We need the member that stiffens the simulator's floor plate behind each rear wall and backs up the drive bracket there. It lies flat on the 3.42 mm steel floor plate and is welded into a ring of similar members, which will all use the section you choose. Measured on the centre line, its two corners are 522.2 mm apart. The ring's inside angle is 117° at the first corner and 131° at the second.

The bracket is a 140 mm wide steel plate, centred 426 mm from the first corner. At floor level its inner face is 23.6 mm outboard of the centre line, and it leans inward 25° from vertical. The member must support it along a line. A gearbox hangs over the member: its underside is 42 mm above the floor plate at the centre line, and slopes down inboard at 25°. The drive can put 3.2 kN into the bracket, in either direction. Indoors, painted. Two a machine, 200 a year, one for each side.

The bracket leans over the tube, so the section has to meet it at its upper outer edge. A 25.4 mm square tube with 2.5 mm corner radii does: centred on the given line, its rounded corner just touches the leaning face, ready for a weld along it. It also stays about 10 mm below the gearbox.

Square S235 tube lies flat on the plate and, once welded, forms a deep rib with it. The wall is 2.1 mm.

Each end takes half of its corner's turn. A 117° corner turns 63°, so that end is sawn 31.5° from square; the 131° corner turns 49°, which gives 24.5°. The centre-line length is 522.1 mm, leaving 0.05 mm at each end for the weld seam.

There are no holes and no marked top, so the same piece, turned end for end, serves the other side. Two saw cuts make it.

The part in FreeCAD (millimetres):

```python
"""Rear floor tube."""

import math
import FreeCAD as App
import Part
from FreeCAD import Vector

STOUT = 3.42
SEAM = 0.05
DECK, SKIRT = 182, 18  # a spanner reaches the feet under the skirt
LONG_ANGLE = 22
REAR_SIDE, REAR_ANGLE = 524, 41
LEAN = 25
FLOOR_UNDER = SKIRT
FLOOR_TUBE, FLOOR_TUBE_WALL, FLOOR_TUBE_R = 25.4, 2.1, 2.5
SHAFT_HEIGHT = 126
GEAR_FACE = -48


def sin(degrees):
    return math.sin(math.radians(degrees))


def cos(degrees):
    return math.cos(math.radians(degrees))


def tan(degrees):
    return math.tan(math.radians(degrees))


FLOOR = FLOOR_UNDER + STOUT
SUPPORT_FOOT = (FLOOR - SHAFT_HEIGHT - GEAR_FACE * sin(LEAN)) / cos(LEAN)
SHAFT_DOWN = (SHAFT_HEIGHT - DECK) / cos(LEAN)
FLOOR_TUBE_IN = ((SHAFT_DOWN + SUPPORT_FOOT) * sin(LEAN) - GEAR_FACE * cos(LEAN) + FLOOR_TUBE / 2
                 + (FLOOR_TUBE - FLOOR_TUBE_R) * tan(LEAN) + FLOOR_TUBE_R / cos(LEAN) - FLOOR_TUBE_R)
MITRES = [(LONG_ANGLE + REAR_ANGLE) / 2, (90 - REAR_ANGLE) / 2]


def rounded_bar(width, height, corner, start, end):
    bar = Part.makeBox(width, height, end - start, Vector(-width / 2, -height / 2, start))
    return bar.makeFillet(corner, [e for e in bar.Edges if e.BoundBox.ZLength > 1])


def box_tube(width, height, wall, corner, start, end):
    outside = rounded_bar(width, height, corner, start, end)
    inside = rounded_bar(width - 2 * wall, height - 2 * wall, max(corner - wall, 0.1), start, end)
    return outside.cut(inside)


def floor_tube_length():
    return round(REAR_SIDE - FLOOR_TUBE_IN * (tan(MITRES[0]) + tan(MITRES[1])) - 2 * SEAM, 1)


def make_rear_floor_tube():
    """The mitred tube behind the rear wall: z along it, x outward."""
    length, (start, end) = floor_tube_length(), MITRES
    tube = box_tube(FLOOR_TUBE, FLOOR_TUBE, FLOOR_TUBE_WALL, FLOOR_TUBE_R, -FLOOR_TUBE, length + FLOOR_TUBE)
    x, y = FLOOR_TUBE, FLOOR_TUBE
    outline = Part.makePolygon([
        Vector(-x, -y, x * tan(start)),
        Vector(x, -y, -x * tan(start)),
        Vector(x, -y, length + x * tan(end)),
        Vector(-x, -y, length - x * tan(end)),
        Vector(-x, -y, x * tan(start)),
    ])
    between_mitres = Part.Face(outline).extrude(Vector(0, 2 * y, 0))
    return tube.common(between_mitres)


result = make_rear_floor_tube()
Part.show(result)
```
